This piece closes the lower end of a pressurised cartridge holder and leads the glue out. Zero is the tube's lower end.

- **Tube:** 55 mm outside. Inside, a smooth 52.5 mm land reaches up to 2.6 mm, then M52 x 1.5 to 10 mm. The seal is a 50 x 1.5 O-ring.
- **Support:** a clamp ring bored 55.04 mm, with a ledge at −2 that has a 51 mm opening.
- **Cartridge, 300 ml:** barrel up to 49.6 mm, shoulder 2 to 5 mm high, spout M15 x 1.5 and 12 to 15 mm long.
- **Spout seal:** a soft rubber ring, 15 x 24 x 6 mm.
- **Outlet:** a G1/8 fitting with a 6 mm stud, pointing down.

Air at 0.6 MPa surrounds the cartridge and must not enter the glue. It pushes this piece down with 1.3 kN. 300 a year.

The task is to keep air and glue apart for cartridges whose shoulders differ. The shoulder presses the soft ring, which sits in a 27 mm recess 5.3 mm deep and stands 0.7 mm proud. Round it the seat rises only 1.2 mm between 27 and 48 mm diameter, so low and steep shoulders both reach the ring. The spout's M15 thread is 13 mm deep below the recess, with a narrower bore to the outlet.

I turn it from a 6061 billet and anodise it. The outside tapers from 26 to 17 mm, which leaves 3.6 mm of wall round the G1/8 thread at the tip.

The M52 plug carries the 1.3 kN into the tube. Below its thread, a 50.2 mm groove puts the O-ring on the smooth land with (52.5 − 50.2)/2 = 1.15 mm of depth, a 23% squeeze.

A flange 54.9 mm wide and 2 mm thick ends the screwing-in and rests on the clamp's ledge.

The part in CadQuery (millimetres):

```python
"""Holder cone."""

import cadquery as cq

G_EIGHTH = 9.73
PITCH = {3: 0.5, 4: 0.7, 5: 0.8, 6: 1, 9: 0.75, G_EIGHTH: 0.907, 14: 1, 15: 1.5, 20: 1, 52: 1.5, 55: 1.5}
CORE = {size: round(size - pitch, 1) for size, pitch in PITCH.items()}
TUBE_D = 55
PLUG_THREAD = 52
PLUG_L = 9
LAND_D = 52.5
PLUG_GROOVE = (50.2, 0.4, 2.5)
FLANGE_Z, CONE_D, CONE_Z = -2, (17, 26), (-34, -9)
CARTRIDGE_D = 48
SPOUT_D = 15
SPOUT_RECESS = (27, 2.5, 7.8)
SPOUT_TAPPED, SPOUT_FLOOR = -10.5, -14


def lathe(corners):
    """Revolves (diameter, z) corners about z."""
    return cq.Workplane("XZ").polyline([(d / 2, z) for d, z in corners]).close().revolve(360, (0, 0, 0), (0, 1, 0))


(small, large), (tip, waist), (groove, low, high), (recess, floor, rim) = CONE_D, CONE_Z, PLUG_GROOVE, SPOUT_RECESS
flange, collar = TUBE_D - 0.1, LAND_D - 0.1
cone = (
    lathe([(0, tip), (small, tip), (large, waist), (large, FLANGE_Z), (flange, FLANGE_Z), (flange, 0), (collar, 0), (collar, low), (groove, low), (groove, high),
           (PLUG_THREAD, high), (PLUG_THREAD, PLUG_L - 0.6), (PLUG_THREAD - 2, PLUG_L), (0, PLUG_L)])
    .edges("%CIRCLE")
    .filter(lambda e: abs(e.radius() - large / 2) < 0.01 and abs(e.startPoint().z - FLANGE_Z) < 0.01)
    .fillet(0.5)
)
bore = lathe([(0, PLUG_L), (CARTRIDGE_D, PLUG_L), (recess, rim), (recess, floor), (SPOUT_D, floor), (SPOUT_D, SPOUT_TAPPED), (CORE[SPOUT_D], SPOUT_TAPPED),
              (CORE[SPOUT_D], SPOUT_FLOOR), (CORE[G_EIGHTH], SPOUT_FLOOR), (CORE[G_EIGHTH], tip + 8), (G_EIGHTH, tip + 8), (G_EIGHTH, tip), (0, tip)])

result = cone.cut(bore)
```
